Two upright lengthwise members, 40 a year, carry a 7 t vehicle; each sees 10 kNm. From mid-length (y) and the floor (z), it fits between end walls at y = ±1,514, floor plates at z = 80 and the deck at z = 592. At axles y = -735 and 925, z = 240, a 142 mm drive crosses it, enters from below and moves 15 mm up and down. At axle height, boring bars need 52 mm holes 150 and 350 inward of each axle; a pin keeper's M8 screws sit at 210 and 290. Servo drives need M6 at 210 × 150, centred 140 inward, z = 490; equipment plates M6 at 280 × 290, y = -95 and 330, z = 320; an earth M6 y = 155, z = 400. A screw needs a 34 mm hole 150 outward of each axle, z = 545. Cables need 64 mm holes at y = -258, 100 and 448, z = 542; lamp leads cross near the ends. Wheel dust must stay out between the axles.

So many things cross or bolt to this member that a plain plate suits it best: the laser cuts the outline, slots and large holes in one go, and the small holes are then drilled and tapped. It is 10 mm S355, 3,028 long and the full 512 high, with corners cut back 12 mm to pass other weld seams.

The drive slots are 170 wide, open at the bottom and reach up to z = 345. That leaves the drive 14 mm at each side and 19 above at full lift, and lets it come in from below. Above a slot 247 mm of plate remain. The whole 10 kNm there, with two screw holes taken off, gives about 105 MPa.

Ten millimetres also hold the M6 and M8 threads without nuts. Large windows lie only outside the middle bay, two at the front and one at the rear; the end ones let the lamp leads through. Between the axles the plate stays closed but for the cable, bar and bolt holes, against dust.

CAD program (build123d, mm):

```python
"""Main beam, drawn flat: x here is the brief's y, y here is its height z above the floor, and the thickness lies half to each side of z = 0.

Closed along the equipment that is bolted to it between the axles, so that the cooling air stays there and the wheels' dust out.
"""

from build123d import *

LENGTH = 3040
DECK_Z, DECK_T = 600, 8
WALL_T = 6
FRONT_AXLE, REAR_AXLE = -735, 925
PANEL_R = 8
DOOR_AT = (330, 335)
GEAR_DOOR_AT = (-95, 335)
FLOOR_Z = 80
BEAM_T = 10
BEAM_SLOT = (170, 345)
BEAM_WINDOWS = ((1365, 220, 340, 420), (-1045, 260, 325, 370), (-1365, 220, 340, 420))  # y, length, z, height
SNIPE = 12
CABLE_Z = 542
CABLE_HOLE = 64
BEAM_HOLES_Y = (-258, 100, 448)
WHEEL_R = 240
ARM_L = 350
BAR_HOLE = 52
STOP_V = 150
KEEPER_SCREWS = 80
DAMPER_V = -150
DAMPER_L = 305
DAMPER_ACCESS = 34
DRIVE_AT = (140, 490)
DRIVE_SCREWS = (210, 150)
PLATE_Z = 320
PLATE_SCREWS = (280, 290)
POWER_Y = DOOR_AT[0]
CONTROL_Y = GEAR_DOOR_AT[0]
EARTH_AT = (155, 400)
HALF_L = LENGTH / 2
UNDER_DECK = DECK_Z - DECK_T
BOTH = (1, -1)


def grid(across, along, centre=(0, 0)):
    return [(centre[0] + i * across / 2, centre[1] + j * along / 2) for j in BOTH for i in BOTH]


def round_holes(points, diameter):
    """Holes in the sketch that is being drawn."""
    with Locations(*points):
        Circle(diameter / 2, mode=Mode.SUBTRACT)


def window(centre, size, radius=PANEL_R):
    """A window with round corners in the sketch that is being drawn."""
    with Locations(centre):
        RectangleRounded(*size, radius, mode=Mode.SUBTRACT)


def outline(points, plane=Plane.XY):
    """A closed outline; a point's third number is the radius of that corner."""
    with BuildSketch(plane) as sketch:
        with BuildLine():
            Polyline(*[p[:2] for p in points], close=True)
        make_face()
        for p in points:
            if len(p) > 2:
                fillet(sketch.vertices().sort_by_distance((*p[:2], 0))[0], p[2])
    return sketch.sketch


def arch(axle, width, top, radius, bottom):
    return outline([(axle - width / 2, bottom), (axle + width / 2, bottom), (axle + width / 2, top, radius), (axle - width / 2, top, radius)])


def sniped(x0, x1, z0, z1):
    """A web whose corners are cut away to pass the seams that it crosses."""
    return outline([(x0 + SNIPE, z0), (x1 - SNIPE, z0), (x1, z0 + SNIPE), (x1, z1 - SNIPE),
                    (x1 - SNIPE, z1), (x0 + SNIPE, z1), (x0, z1 - SNIPE), (x0, z0 + SNIPE)])


with BuildPart() as part:
    with BuildSketch():
        add(sniped(WALL_T - HALF_L, HALF_L - WALL_T, FLOOR_Z, UNDER_DECK))
        for y, length, z, height in BEAM_WINDOWS:
            window((y, z), (length, height), 40)
        round_holes([(y, CABLE_Z) for y in BEAM_HOLES_Y], CABLE_HOLE)
        for axle, way in ((FRONT_AXLE, 1), (REAR_AXLE, -1)):
            add(arch(axle, BEAM_SLOT[0], BEAM_SLOT[1], 70, 0), mode=Mode.SUBTRACT)
            round_holes([(axle + way * v, WHEEL_R) for v in (STOP_V, ARM_L)], BAR_HOLE)
            round_holes([(axle + way * (STOP_V + ARM_L + i * KEEPER_SCREWS) / 2, WHEEL_R) for i in BOTH], 8)
            round_holes([(axle + way * DAMPER_V, WHEEL_R + DAMPER_L)], DAMPER_ACCESS)
            round_holes(grid(*DRIVE_SCREWS, (axle + way * DRIVE_AT[0], DRIVE_AT[1])), 6)
        round_holes([EARTH_AT], 6)
        for y in (POWER_Y, CONTROL_Y):
            round_holes(grid(*PLATE_SCREWS, (y, PLATE_Z)), 6)
    extrude(amount=BEAM_T / 2, both=True)

result = part.part
```
